Each side of a grapple's shell is closed by a plate that bites into the load and stops the shells when shut. From the jaw pivot, outward and up, shell open: it holds a 133 mm tube at 116/55, and a lip that fills 436 to 468 outward from −382 to −538, with its lower inner corner bevelled 16 by 27.7. A skin 10 mm thick runs from the tube to the lip's top, its outer face ending at 457. Turned shut by 70 degrees, the plate meets its twin 352 mm inward of the pivot with 40 kN. It scrapes through concrete and stone. 600 are needed yearly.

Abrasion and point loads ask for wear steel. One flat outline does everything, so the plate is laser-cut, 20 mm thick, and welded with preheat.

The back edge stands 11 mm outside the skin, which leaves a ledge for its seam. The hole is 134.4 mm, for hot-rolled tube. A notch takes the lip, and the toe follows the lip's bevel but stays 3 mm above its edge, so the lip cuts first.

The inner edge has five points at a pitch of 66 mm, 34 mm deep, which keep a round or smooth load from sliding out sideways.

Shut, the shells meet on a flat at the toe, 24 mm long: 40 kN / (24 × 20) = 83 MPa. A bare corner there would be hammered over. Above the flat the toe is rounded to 14 mm.

CAD program (build123d, mm):

```python
"""Cheek."""

import math
from build123d import *

JAW_RANGE = 70
TUBE_AT = (116, 55)
TUBE_D = 133
TUBE_GAP = 1.4
CHEEK_T = 20
CHEEK_R = 77
BACK_X = 468
BACK_SLOPE = 20
BACK_R = 200
SAW_START, SAW_TIP, SAW_ROOT, SAW_STEP, SAW_TEETH, SAW_END = (258, -196), (249, -225), (294, -242), (28, -60), 5, (396, -478)
TOE_AT, TOE_R, TOE_LIFT, TOE_FLAT = (422, -513), 14, 3, 24
LIP_T = 32
LIP_H = 156
LIP_TOP = -382
LIP_LAND = 16
LIP_ANGLE = 30
LIP_BEVEL = (LIP_T - LIP_LAND, (LIP_T - LIP_LAND) / math.tan(math.radians(LIP_ANGLE)))
LIP_EDGE = LIP_TOP - LIP_H


def polar(radius, angle, centre=(0, 0)):
    return centre[0] + radius * math.cos(math.radians(angle)), centre[1] + radius * math.sin(math.radians(angle))


def tangent(a, b):
    """Direction of the outward normal of the straight that runs anticlockwise from circle a to circle b."""
    return math.degrees(math.atan2(b[1] - a[1], b[0] - a[0]) - math.acos((a[2] - b[2]) / math.dist(a[:2], b[:2])))


def belt(*circles):
    """The face inside straights and arcs laid anticlockwise round circles (x, y, r); r = 0 is a corner, r < 0 a hollow."""
    edges = []
    for before, here, after in zip(circles[-1:] + circles[:-1], circles, circles[1:] + circles[:1]):
        come, go = tangent(before, here), tangent(here, after)
        if here[2]:
            span = (go - come) % 360 if here[2] > 0 else -((come - go) % 360)
            edges.append(Edge.make_three_point_arc(*(polar(here[2], come + span * k, here) for k in (0, 0.5, 1))))
        edges.append(Edge.make_line(polar(here[2], go, here), polar(after[2], go, after)))
    return Face(Wire(edges))


def sharp(*points):
    return [(x, y, 0) for x, y in points]


BACK_NORMAL = 90 - BACK_SLOPE
BACK_CENTRE = (BACK_X - BACK_R, TUBE_AT[1] + (CHEEK_R - BACK_R - (BACK_X - BACK_R - TUBE_AT[0]) * math.cos(math.radians(BACK_NORMAL))) / math.sin(math.radians(BACK_NORMAL)))
TUBE_SEAT = polar(-TUBE_GAP / 2, BACK_NORMAL, TUBE_AT)  # the holes are wide for hot-rolled tube, which the jig holds against the skin's side
TOE_STOP = polar(TOE_FLAT, JAW_RANGE - 90, polar(-TOE_R, JAW_RANGE, TOE_AT))  # the end of the flat on which the shut shells meet

saw = [(x + k * SAW_STEP[0], z + k * SAW_STEP[1]) for k in range(SAW_TEETH) for x, z in (SAW_TIP, SAW_ROOT)]
inner = BACK_X - LIP_T
toe = (inner + LIP_BEVEL[0] - TOE_LIFT * math.tan(math.radians(LIP_ANGLE)), LIP_EDGE + TOE_LIFT)
lip_seat = [toe, (inner, LIP_EDGE + LIP_BEVEL[1]), (inner, LIP_TOP), (BACK_X, LIP_TOP)]
with BuildPart() as cheek:
    extrude(belt((*TUBE_AT, CHEEK_R), *sharp(SAW_START, *saw[:-1], SAW_END), (*TOE_AT, TOE_R), *sharp(TOE_STOP, *lip_seat), (*BACK_CENTRE, BACK_R)), amount=CHEEK_T)
    with Locations(TUBE_SEAT):
        Hole((TUBE_D + TUBE_GAP) / 2)

result = cheek.part
```
